Children swap this coloured armour plate on the back of a prosthetic hand without tools, so it must hold against knocks yet come off with a pull. From the wrist centre, with x to the fingers, y to the thumb and z outward, its seat starts at x 23, z 35 and falls 12° toward the fingers, is flat to y ±25 and then drops at 40° to each side; behind x 23 the hand falls away at 45°, and the seat ends in front in an upright face at x 59.5, down to z 23.7; magnets in the seat draw two steel strips of 20 x 8 x 1 mm, which the plate carries at (45.5, ±12, 30.2), and there are 5.45 mm locating holes, 3.1 mm deep and square to the seat, at (29.9, 0, 33.5) and (53.3, 0, 28.6). A knuckle cover starts at x 63 with a ribbed floor, 41 mm wide, which should stay in view, and from x 71.5 its blocks, up to z 15.7, make it 70 mm wide; 100 plates are needed a year.

Magnets hold well against a straight pull and poorly against a sideways knock. So two 5 mm pegs, 3 mm long with tapered ends, take the side loads, and the magnets only keep the plate down.

Its underside follows the flat seat, and two wings slope down with it at 40°, out to y ±41.5. The top is a shallow arch, up to about 4.5 mm above the seat. That leaves room for the steel strips in pockets 1 mm deep, flush with the underside. The front has a notch 45 mm wide, which frames the knuckle cover's ribbed floor, and a lip turns down along it to close the edge. Where the section would run out to a feather edge at the wing tips, I keep a 0.8 mm land, because a child handles it. With upright sides alone, the other lower edges would be sharp: 51° along the wings' sides, where fingers pull, 42° along their slanted fronts, 45° at the rear and 39° at the rear corners. So they get lands too, 0.7 to 1.3 mm wide, which leave no corner there under 75°. The lands' own edges are rounded with abrasive paper before the plate is painted.

The top is curved, and wings and pegs stand out below the seat, so no flat face is left to print on. PA12 powder needs no supports, and the plate is then painted.

The model, in FreeCAD:

```python
"""Hand plate."""

import math

import FreeCAD as App
import Part
from FreeCAD import Vector

BOND = 0.1  # glue line
STEPS = 0.04  # by which the layers stand proud of a slanted printed face
LEAD_IN = 0.3  # the pegs' ends taper by this on the radius, over twice this length
RIM_LAND = 0.8  # in place of a feather edge at the wing tips
STRIKE, STRIKE_T = (20, 8), 1  # the steel plate that two magnets draw
PEG_L = 3
ROOF = App.Placement(Vector(23, 0, 35), App.Rotation(Vector(0, 1, 0), 12))  # the flat seat on the back of the hand, z outward
ROOF_L = 37.5
PLATE_HALF, WING_SLOPE, WING_Y = 26, 40, 41.5
PLATE_REAR, PLATE_CROWN = (17.5, 32.5), [(23, 38), (42, 35.5), (60.5, 29.5)]
WING_TIP, WING_T = (72.5, 20.5), 3
WING_X, WING_TIP_Y = (26, 57), (24.5, 29)
NOTCH_X, NOTCH_HALF, LIP_Z = 61.5, 22.5, 24
RIM_LINE = [(74, 16), (59.5, 17), (56, 15.7), (28, 21.6), (25.5, 23.3), (23.2, 27.9), (18.5, 30.9), (16, 30.9)]  # the lands along the other lower edges, seen from the side, from front to rear
DOWN = App.Rotation(Vector(1, 0, 0), 180)
PLATE_SEATS = [App.Placement(Vector(23, side * 12, 0), DOWN) for side in (-1, 1)]  # on the roof, z toward the magnets
PLATE_PEG_D, PLATE_PEGS = 5, [Vector(7, 0, 0), Vector(31, 0, 0)]


def outline(corners):
    """A face through corners (u, v, ease), counter-clockwise, each eased over that length."""
    count = len(corners)
    points, eases = [Vector(u, v, 0) for u, v, _ in corners], [c[2] for c in corners]

    def toward(k, j):
        way = points[j] - points[k]
        reach = min(eases[k], 0.47 * way.Length)
        return points[k] + way * (reach / way.Length)

    edges = []
    for k in range(count):
        after = (k + 1) % count
        if eases[k]:
            curve = Part.BezierCurve()
            curve.setPoles([toward(k, (k - 1) % count), points[k], toward(k, after)])
            edges.append(curve.toShape())
        edges.append(Part.makeLine(toward(k, after), toward(after, k)))
    return Part.Face(Part.Wire(edges))


def both_halves(half):
    """The corners of one side, and their mirror image in the second coordinate."""
    return [(u, -v, ease) for u, v, ease in half] + half[::-1]


def prism(profile, y0, y1):
    """A side profile (x, z) drawn out from y0 to y1."""
    points = [Vector(x, y0, z) for x, z in profile]
    return Part.Face(Part.makePolygon(points + points[:1])).extrude(Vector(0, y1 - y0, 0))


def on_roof(along):
    p = ROOF.multVec(Vector(along, 0, 0))
    return p.x, p.z


def winged(profile, soft):
    """A side profile swept across the back of the hand and down both wings; soft eases the two creases."""
    slope = math.tan(math.radians(WING_SLOPE))
    half = [(PLATE_HALF - soft, 0)] + [(y, (y - PLATE_HALF) * slope) for y in (PLATE_HALF + soft, WING_Y + 3)]
    sections = [(-y, drop) for y, drop in reversed(half)] + half
    return Part.makeLoft([profile.translated(Vector(0, y, -drop)) for y, drop in sections], True, True)


def plate_skin():
    (x0, z0), (x1, z1) = PLATE_REAR, WING_TIP
    crown = [Vector(x, 0, z) for x, z in PLATE_CROWN]
    under = [PLATE_CROWN[-1], (x1, z1), (x1, z1 - WING_T + RIM_LAND), (x1 - 1.3 * RIM_LAND, z1 - WING_T + RIM_LAND), on_roof(ROOF_L), on_roof(0), (x0, z0 - WING_T), (x0, z0), PLATE_CROWN[0]]
    lines = Part.makePolygon([Vector(x, 0, z) for x, z in under])
    side = Part.Wire([Part.Arc(*crown).toShape()] + lines.Edges)
    plate = winged(side, 0.7)

    plan = [(x0 - 1, PLATE_HALF - 3, 0), (WING_X[0], WING_Y, 2.5), (WING_X[1], WING_Y, 2.5), (x1 - 0.2, WING_TIP_Y[1], 1.5), (x1 - 0.2, WING_TIP_Y[0], 1), (NOTCH_X, NOTCH_HALF, 0.8)]
    plate = plate.common(outline(both_halves(plan)).extrude(Vector(0, 0, 50)))
    plate = plate.cut(prism([(RIM_LINE[-1][0], 0), (RIM_LINE[0][0], 0), *RIM_LINE], -WING_Y - 1, WING_Y + 1))  # the plate is lowest at its rim, so only the sharp edges go
    lip = Part.makeBox(1.6, 2 * NOTCH_HALF, 4, Vector(NOTCH_X - 1.7, -NOTCH_HALF, LIP_Z))
    return plate.fuse(lip)


def strike_pocket(seat):
    depth = STRIKE_T + STEPS
    return pad(STRIKE, 2 * depth, BOND).translated(Vector(0, 0, -depth)).transformed(seat.toMatrix())


def peg(frame, d, length, nose=2 * LEAD_IN, taper=LEAD_IN):
    """A peg with a tapered end, below the frame."""
    shank = Part.makeCylinder(d / 2, length - nose, Vector(0, 0, nose - length))
    tip = Part.makeCone(d / 2 - taper, d / 2, nose, Vector(0, 0, -length))
    return shank.fuse(tip).transformed(frame.toMatrix())


def pad(size, height, grow=0.0):
    """A rounded oblong in plan."""
    length, width = size[0] + 2 * grow, size[1] + 2 * grow
    block = Part.makeBox(length, width, height, Vector(-length / 2, -width / 2, 0))
    upright = [e for e in block.Edges if e.BoundBox.ZLength > height / 2]
    return block.makeFillet(2 + grow, upright)


def make_hand_plate():
    plate = plate_skin()
    for seat in PLATE_SEATS:
        plate = plate.cut(strike_pocket(ROOF * seat))
    for place in PLATE_PEGS:
        frame = ROOF * App.Placement(place + Vector(0, 0, 0.5), App.Rotation())
        plate = plate.fuse(peg(frame, PLATE_PEG_D, PEG_L + 0.5))
    return plate.removeSplitter()


result = make_hand_plate()
Part.show(result)
```
